Needed, 30,000 times a year: the disc that carries three swinging blades under a robotic mower at 2,800 rpm. It hangs from a 36 mm metal hub face, the datum, with a 14 mm pilot 2.5 mm long and three M4 threads on a 26 mm circle. The blades pivot at radius 66 mm, 120° apart, on M4 shoulder screws that enter from below, with 7.5 mm of thread and their shoulders seated 11.4 mm under the datum. Each blade is 18 mm wide, reaches 23.5 mm beyond its pivot, pulls outward with 16 N and must be able to fold right back when it hits a stone. A fixed guard leaves 10.7 mm above the datum, but 7.8 mm under its four screw heads at radius 29 mm, and a radius of 93 mm. Clippings and water fall on the disc all season, and its weight counts against the time to brake.

Stone strikes arrive at the three blade screws, so the disc is moulded in PA6-GF30, which is tough there and light to brake. The wall is about 3 mm thick.

From the hub the disc falls like a shallow cone to radius 50 mm, which brings the screws' seats down to the blades without tall posts. Outside that it is nearly flat, and its 155 mm edge has no rim, so clippings and water are thrown off. The blades reach 12 mm past the edge and cut freely; folded back, they pass under the cone.

Each screw has a boss 11 mm across. Its 5.6 mm hole, 9 mm deep, takes a brass M4 insert, because blades are changed often and a plastic thread would wear out. Common M4 inserts 8 mm long want a hole of about this width, and one of 5 mm would be 0.6 mm too narrow. The boss still has 2.5 mm of wall round the hole. The boss stands 1 mm proud below, which keeps the blade off the disc's underside. The centre bore of 14.1 mm finds the hub's pilot, and the gate is on the outer edge.

The model, in FreeCAD:

```python
"""Cutter disc. Its top falls to an open edge, and sheds water and clippings.
z = 0 is the ground at the middle cutting height; the hub's face, the datum, is at z = 52.5."""

import math
import FreeCAD as App
import Part
from FreeCAD import Vector

CUT_Z = 40
BLADE_R = 66
BLADES = 3
SHOULDER_LENGTH = 1.2
DISC_D, DISC_WALL, DISC_SEAT = 155, 2.8, 52.5
HUB_PCD = 26
HUB_PILOT = 14


def polar(radius, angle):
    return Vector(radius * math.cos(math.radians(angle)), radius * math.sin(math.radians(angle)), 0)


def lean(height, angle):
    return abs(height) * math.tan(math.radians(angle))


def section(*points):
    """A half section through the axis, from (radius, z)."""
    points = [Vector(r, 0, z) for r, z in points]
    return Part.Face(Part.makePolygon(points + points[:1]))


def peg(d, z0, z1, draft):
    """A round boss, d across at z0, that narrows toward z1."""
    return Part.makeCone(d / 2, d / 2 - lean(z1 - z0, draft), abs(z1 - z0), Vector(0, 0, z0), Vector(0, 0, z1 - z0))


def rod(d, z0, z1):
    return Part.makeCylinder(d / 2, z1 - z0, Vector(0, 0, z0))


def at(points, shape):
    return [shape.translated(p) for p in points]


HUB_SCREWS, BLADE_PLACES = ([polar(r, 360 * k / BLADES) for k in range(BLADES)] for r in (HUB_PCD / 2, BLADE_R))
BLADE_SEAT = CUT_Z - 0.1 + SHOULDER_LENGTH

r, low = DISC_D / 2, BLADE_SEAT + 1
disc = section((HUB_PILOT / 2 + 0.05, DISC_SEAT - DISC_WALL), (HUB_PILOT / 2 + 0.1, DISC_SEAT), (21, DISC_SEAT),
               (50, low + DISC_WALL + 0.4), (r, low + DISC_WALL), (r - 0.05, low), (49.5, low),
               (20.5, DISC_SEAT - DISC_WALL)).revolve(Vector(0, 0, 0), Vector(0, 0, 1), 360)
disc = disc.multiFuse(at(BLADE_PLACES, peg(11, low + 1, BLADE_SEAT, 5))
                      + at(BLADE_PLACES, peg(11, low + 1, BLADE_SEAT + 11.2, 1))).removeSplitter()
disc = disc.cut(at(BLADE_PLACES, rod(5.6, BLADE_SEAT, BLADE_SEAT + 9))
                + at(HUB_SCREWS, rod(4.4, DISC_SEAT - DISC_WALL - 1, DISC_SEAT)))

result = disc.removeSplitter()
Part.show(result)
```
